Design the first stretch of the climbing path in a vibratory screw bowl. M3 x 10 pan-head screws lie on the floor and must walk onto it without meeting a step, then climb clockwise for half a turn.

Heights are from the top of the floor, radii from the axis of this half turn. The path runs between two upright walls, one with its outer face at radius 74.5 and one with its inner face at radius 87. The floor is 1.5 mm sheet with an opening 12.3 mm wide under the first 22 degrees. At the end of the half turn the next stretch begins, its middle at height 12.8, and screws may only step down onto it.

The bowl shakes about 100 times a second, so the part is joined permanently and its surface must grip and resist wear. Screws should keep to the outer wall. One per bowl, 200 bowls a year.

I use flat bar of 304, 12 x 1.5 mm, rolled on edge into a helix. Half rings cut from sheet would waste most of the sheet and still need pulling into shape. At a mean radius of 80.95 mm the outer fibres stretch by 6 / 81 = 7 %, which this steel takes.

The bar is as thick as the floor, so its toe lies in the opening with the outer edge flush to 0.05 mm, where the screws run. It leans 3 degrees outward, which keeps the screws against the outer wall, where it is welded. The seam there is about 0.05 mm. But the lean alone would leave a step at the toe: a head that lies against the wall touches 2.8 mm in, where the toe would stand 0.14 mm proud, and a screw that lies crosswise would meet up to 0.6 mm at the inner edge. So the toe has a flat that climbs at 5 degrees. Its front edge lies 0.05 mm under the floor over the whole width, and it runs out after 1 mm at the outer edge and 22 mm at the inner one; 0.8 mm of the bar's thickness remains at the inner edge. The flat is ground on the loose bar. After welding and before lining, whatever of the front edge still stands above the floor is dressed off.

It rises 13 mm in the half turn, a slope of 2.9 degrees. But for the flat, its middle would start 0.3 mm above the floor because of the lean; it ends at 13.3, so the screws drop 0.5 mm onto the next stretch. A sweep of 179.9 degrees leaves a hair of room at the joint. A sprayed polyurethane lining gives grip and takes the wear.

The part in CadQuery (millimetres):

```python
"""Bowl ramp a."""

import math

import cadquery as cq


bowl_t = 1.5
spiral_r = 73
spiral_pitch = 14
ramp_sweep = 179.9
ramp_w = 12
ramp_rise = 13
ramp_bank = 3
ramp_seam = 0.05
toe_slope, toe_drop = 5, 0.05  # the flat on the toe, in degrees, and how far its front edge lies under the floor


def turn_radius(k):
    return spiral_r + k * spiral_pitch / 2


def ramp_radius(k):
    """Each ramp is welded to its outer wall, along which the screws run."""
    return turn_radius(k + 2) - ramp_w / 2 - ramp_seam


def banked_strip(r, w, bank, angle, rise):
    """Flat bar that is rolled on edge to a helix and leans outward; it begins on the x axis, with the middle of its top at z = 0."""
    way = cq.Wire.makeHelix(2 * rise, rise * angle / 180, r, lefthand=True)
    return (
        cq.Workplane("XZ", origin=(r, 0, 0))
        .transformed(rotate=(0, 0, -bank))
        .center(0, -bowl_t / 2)
        .rect(w, bowl_t)
        .sweep(way, isFrenet=True)
    )


k = 0

floor_z = -ramp_w / 2 * math.sin(math.radians(ramp_bank))  # the strip's outer edge begins level with the floor

# the flat, so that the screws meet no step
toe = (
    cq.Workplane("XY", origin=(ramp_radius(k), 0, floor_z - toe_drop))
    .transformed(rotate=(-toe_slope, 0, 0))
    .box(40, 60, 5, centered=(True, True, False))
)

result = banked_strip(ramp_radius(k), ramp_w, ramp_bank, ramp_sweep, ramp_rise).cut(toe)
```
